Between a robot's wrist and its 1.5 kg camera head sits an adapter, 60 a year, that must let the head come off and return in exactly the same position. From the centre of the wrist's 58 mm flange, the flange has a 25 mm recess, four M6 threads on a 40 mm circle, at 45° to the x and y axes, and a 6 mm pin at (0, −20), standing out 4 mm. The head's foot is 88 by 114 mm, hollow over its middle 70 by 66 mm, with M5 threads at (±35, ±49) and holes for 4 mm dowels at (15, ±49), one round and one slotted; a cable in a 14 mm bush runs through the centre, and 10 W of camera heat has to flow into the wrist.

The two bolt patterns don't overlap, so one plate can serve both: first the plate goes on the wrist, then the head on the plate. I mill it from 6061-T6, 88 × 114 × 5 mm, spigot side first. Aluminium also carries the heat across.

A spigot of 24.97 mm, 2 mm high, centres it in the flange's recess. Four M6 screws go in from above, and their heads lie in the foot's hollow. The pin's hole is 6.1 mm, since the pin only sets the angle.

The head's M5 screws come from below. At 60 mm from the centre they lie well outside the 58 mm flange, so a key reaches them with the wrist in place.

Two 4 mm dowels are pressed into the plate. Both stand 15 mm to one side, so the head fits one way only and keeps its camera alignment. The centre hole is 14 mm for the cable's bush.

The model, in CadQuery:

```python
"""Head plate."""

import cadquery as cq

CLEAR = {2: 2.4, 2.5: 2.9, 3: 3.4, 4: 4.5, 5: 5.5, 6: 6.6}
TOOL_PCD, TOOL_RECESS_D, TOOL_PIN_D = 40, 25, 6  # ISO 9409-1-40-4-M6
HEAD_PLATE = (88, 114, 5)
FOOT_SCREWS = [(x, y) for x in (-35, 35) for y in (-49, 49)]
FOOT_DOWELS = [(15, -49), (15, 49)]
FOOT_DOWEL_D = 4
HEAD_CABLE_D = 14

plate = cq.Workplane("XY").box(*HEAD_PLATE, centered=(True, True, False)).edges("|Z").fillet(5)
spigot = cq.Workplane("XY").circle((TOOL_RECESS_D - 0.03) / 2).extrude(-2)

result = (
    plate.union(spigot)
    .faces(">Z")
    .workplane(origin=(0, 0, HEAD_PLATE[2]))
    .hole(HEAD_CABLE_D)
    .polarArray(TOOL_PCD / 2, 45, 360, 4)
    .hole(CLEAR[6])
    .pushPoints([(0, -TOOL_PCD / 2)])
    .hole(TOOL_PIN_D + 0.1)
    .pushPoints(FOOT_SCREWS)
    .hole(CLEAR[5])
    .pushPoints(FOOT_DOWELS)
    .hole(FOOT_DOWEL_D)
)
```
